Four leaning legs carry a 25 kg drone. Each needs a socket under the frame.

Datum: on the socket's upper face, midway between the four screws; x outboard, z up.

- Above: four 10 mm spacers at (±16.3, ±16.3), with M4 screws from below.
- Leg: aluminium tube, 18 mm outside, 16 mm inside. Its axis passes 4 mm below the datum and runs down and outboard, 23° from upright. The tube's end lies 6 mm along the axis from there.
- An M3 bolt crosses the tube 24 mm from its end, in the plane in which the leg leans. It clamps over 23 mm.
- The leg must come out for replacement.
- Landing: 184 N upward at the foot, 183 mm outboard, or 34 N m at the socket.
- Wet ground, chemicals, 0 to 40 °C.
- 600 a year.

At 600 a year, a socket with a slanted bore is worth a mould. I use PA6 with 30% glass, which is stiff and tough. It opens along the leg, so the bore needs no slanted core; the flange's inner edge leans to suit.

The flange is about 44 mm square and 4 mm thick, with 4.5 mm holes. These are drilled after moulding, since they stand 23° off the line along which the mould opens. The landing moment pulls on the two inboard screws with 34 / 0.0325 / 2 = 520 N each. That bends the flange between sleeve and screw, and is the part's hardest spot, to be proved by a drop test. A sharp corner where the sleeve meets the flange would at least double the stress just there, so the corner has a 2 mm radius all round. That ends 2 mm short of the screws' washers.

The sleeve is 44 mm long and tapers from 26 to 23.5 mm for draft. The leg's seat is moulded small and drilled to a parallel 18.1 mm, since a drafted bore would let the leg rock. Its floor is a ledge on which the tube's end stands, so the landing load doesn't hang on the bolt.

Slides form two flat seats, 23 mm apart, for the bolt's head and nut. The bolt lets the leg be changed.

The part in CadQuery (millimetres):

```python
"""Leg socket."""

from math import radians, sqrt, tan
import cadquery as cq

M3_CLEAR, M4_CLEAR = 3.4, 4.5
BULKHEAD_SCREW_Y = 23
LEG_D = 18
SLEEVE_PLAY = 0.2
LEG_LEAN = 23
LEG_SUNK = 6
LEG_BOLT = 24
BOLT_SEAT = 23
SOCKET_W = 44
SOCKET_T = 4
SOCKET_L = 44
SOCKET_DS = (26.5, 23.5)
SOCKET_ROUND = 2  # between sleeve and flange, where a landing bends the flange
LEG_SCREW = BULKHEAD_SCREW_Y / sqrt(2)


def turned(*profile):
    """A solid of revolution about z, through diameters and heights."""
    points = [(d / 2, z) for d, z in profile]
    return cq.Workplane("XZ").polyline(points).close().revolve(360, (0, 0), (0, 1)).val()


def drilled(d, depth):
    """A blind hole down from z = 0, with the drill's point."""
    return turned((0, 0), (d, 0), (d, -depth), (0, -depth - 0.3 * d))


LEG_LINE = cq.Location((0, 0, 0), (0, 1, 0), 180 - LEG_LEAN)  # z runs down the leg


def bolt_seats(place, seat=BOLT_SEAT):
    """The room over the flats for the head and the nut of a bolt along the place's x."""
    room = turned((0, seat / 2), (9, seat / 2), (19, seat / 2 + 50), (0, seat / 2 + 50))
    return [room.moved(place * cq.Location((0, 0, 0), (0, 1, 0), 90 * s)) for s in (-1, 1)]


def bolt_hole(place):
    return cq.Workplane("YZ").circle(M3_CLEAR / 2).extrude(BOLT_SEAT, both=True).val().moved(place)


def drafted_bore(tube, length):
    """A tube's seat as it is moulded, a little small; it is drilled parallel afterwards."""
    d = tube - SLEEVE_PLAY
    return turned((0, 0), (d - 2 * length * tan(radians(0.55)), 0), (d, length), (0, length))


LEG_SEAT_D = LEG_D + SLEEVE_PLAY / 2
SOCKET_LEG = cq.Location((0, 0, -SOCKET_T)) * LEG_LINE
SOCKET_BOLT = SOCKET_LEG * cq.Location((0, 0, LEG_SUNK + LEG_BOLT))


def socket_blank():
    """It leaves its mould along the leg, so the plate's inner edge leans too."""
    cone = turned((0, -8), (SOCKET_DS[0], -8), (SOCKET_DS[1], SOCKET_L), (0, SOCKET_L))
    above = cq.Workplane("XY", origin=(0, 0, -SOCKET_T)).box(100, 100, 50, centered=(True, True, False))
    sleeve = cq.Workplane(obj=cone.moved(SOCKET_LEG)).cut(above)

    lean = SOCKET_T * tan(radians(LEG_LEAN + 2))
    top = cq.Sketch().rect(SOCKET_W + lean, SOCKET_W).vertices().fillet(5).reset()
    bottom = cq.Sketch().rect(SOCKET_W, SOCKET_W - 0.1).vertices().fillet(5).reset()
    flange = (
        cq.Workplane("XY")
        .placeSketch(
            bottom.moved(cq.Location((0, 0, -SOCKET_T))),
            top.moved(cq.Location((-lean / 2, 0, 0))),
        )
        .loft()
    )

    blank = flange.union(sleeve)
    under = blank.faces("|Z").faces("<Z").val()
    blank = blank.newObject(under.innerWires()[0].Edges()).fillet(SOCKET_ROUND)

    seat = SOCKET_LEG * cq.Location((0, 0, LEG_SUNK))
    blank = blank.cut(cq.Workplane(obj=drafted_bore(LEG_D, SOCKET_L - LEG_SUNK).moved(seat)))
    core = turned((0, -20), (LEG_D - 4, -20), (LEG_D - 3, 0), (0, 0))
    blank = blank.cut(cq.Workplane(obj=core.moved(seat)))
    for room in bolt_seats(SOCKET_BOLT):
        blank = blank.cut(cq.Workplane(obj=room))
    return blank


screw_holes = (
    cq.Workplane("XY")
    .rarray(2 * LEG_SCREW, 2 * LEG_SCREW, 2, 2)
    .circle(M4_CLEAR / 2)
    .extrude(-SOCKET_T)
)
leg_seat = drilled(LEG_SEAT_D, SOCKET_L - LEG_SUNK).moved(SOCKET_LEG * cq.Location((0, 0, SOCKET_L)))

result = (
    socket_blank()
    .cut(screw_holes)
    .cut(cq.Workplane(obj=leg_seat))
    .cut(cq.Workplane(obj=bolt_hole(SOCKET_BOLT)))
)
```
